Four hand screws preload the springs that hold down the upper rollers of a cable stripper. Between each screw and its spring we need a piece that passes on the thrust and keeps the two in line, without turning the spring.

The spring is 28 mm outside, of 5 mm wire, with ground ends. The M12 screw comes down through a flat steel bar and ends in a pin, 8 mm in diameter and 7 mm long, chamfered by 0.5 mm. Below the bar's underside, the spring's end is set at 8 mm and the pin's tip at 9.5 mm. The screw goes 7 mm further down. When it is backed off, the piece must stop against the bar with the spring's end at 4.5 mm.

At full roller lift the spring is squeezed from 77.5 to 51 mm at 70 N/mm: 1.86 kN. Dusty shed; 2,000 a year.

The stop against the bar fixes the disc's thickness at 4.5 mm. At 26 mm in diameter it covers 4 mm of the 5 mm wire and cannot enter the bar's M12 hole.

Below it an 8 mm long spigot of 17.5 mm centres the spring, whose inside is 18 mm. Its end is chamfered by 1 mm to find the coil. On top, a socket 8.2 mm wide and 6 mm deep takes the screw's pin. The pin bottoms there, 1 mm before the thread would touch the disc, and turns in the socket while the seat stands still. It pushes 1.5 mm below the spring's end, which keeps the seat from tipping.

The pin's flat end is 7 mm across, so the worst pressure is 1,855 N / 38.5 mm² = 48 N/mm². That is light work for free-cutting steel, which suits a small part turned from bar with one drilled hole. The hole is finished with a flat-ended tool to its full 6 mm: on the cone that a common drill leaves, the pin would bear on its rim alone. It is blackened.

CAD program (OpenSCAD, mm):

```openscad
// Spring seat.

$fn = 96;

CHAMFER = 1;
SMALL_CHAMFER = 0.5;
SPIGOT_D = 17.5;
SEAT_D = 26;
SEAT_T = 4.5;
SEAT_SPIGOT = 8;
SEAT_SOCKET = 6;
SOCKET_D = 8.2;
eps = 0.01;

module seat() {
    difference() {
        // spigot below z = 0, seat above it
        rotate_extrude()
            polygon([
                [0, -SEAT_SPIGOT],
                [SPIGOT_D / 2 - CHAMFER, -SEAT_SPIGOT],
                [SPIGOT_D / 2, -SEAT_SPIGOT + CHAMFER],
                [SPIGOT_D / 2, 0],
                [SEAT_D / 2, 0],
                [SEAT_D / 2, SEAT_T - SMALL_CHAMFER],
                [SEAT_D / 2 - SMALL_CHAMFER, SEAT_T],
                [0, SEAT_T]
            ]);

        // takes the screw's dog point
        translate([0, 0, SEAT_T - SEAT_SOCKET])
            cylinder(d = SOCKET_D, h = SEAT_SOCKET + eps);
    }
}

seat();
```
